A toy's turret sits on its hub by gravity alone; this part must keep it there when a child picks the toy up by the turret. The hub's roof has a round opening of 57.9 mm. The turret's neck, 57.6 mm outside and 54 mm inside, comes down through it and ends 0.2 mm below the roof's underside. In the neck are three bosses for 2.6 mm tapping screws, at 25.4 mm radius and at 80°, 200° and 320°. The part turns with the turret, endlessly, under the ABS roof. Moving hips come as near as 32.7 mm to the axis, and a drive fills the middle out to 22 mm. Legs and hub, jerked upward, pull with about 30 N. Make 100,000 a year.

It only has to reach past the opening's edge and slide there when loaded. A flat acetal ring, 2 mm thick, does that against ABS without squeal or much wear, and a simple two-plate mould makes it.

The outside is 63.6 mm, which laps the roof by 2.85 mm all round and stays about 1 mm inside the hips' path. The lap is about 540 mm², so 30 N presses with only 0.06 MPa.

The hole in the middle is 52.6 mm, leaving a band 5.5 mm wide whose inner part seats on the end of the neck. The screws sit further in than the band, so three round ears of 6.6 mm grow inward round their 2.8 mm holes and just clear the drive. I keep it in one piece, because it goes on from below after the turret is in place.

CAD program (CadQuery, mm):

```python
"""Retainer. Screwed to the turret's neck, under the hub's roof. Its top face, on the neck's end, is z = 0."""

import math
import cadquery as cq

# A pan-head screw for plastics: its clearance hole and its boss
LARGE_CLEAR = 2.8
LARGE_BOSS = 5.6
PLATE_T = 2
NECK_R = 28.8
RETAINER_SCREWS = [(25.4 * math.cos(math.radians(a)), 25.4 * math.sin(math.radians(a))) for a in (80, 200, 320)]

retainer = (
    cq.Workplane("XY")
    .circle(NECK_R + 3)
    .circle(NECK_R - 2.5)
    .extrude(-PLATE_T)
    .pushPoints(RETAINER_SCREWS)
    .circle((LARGE_BOSS + 1) / 2)
    .extrude(-PLATE_T)
    .pushPoints(RETAINER_SCREWS)
    .circle(LARGE_CLEAR / 2)
    .cutBlind(-PLATE_T)
)

result = retainer
```
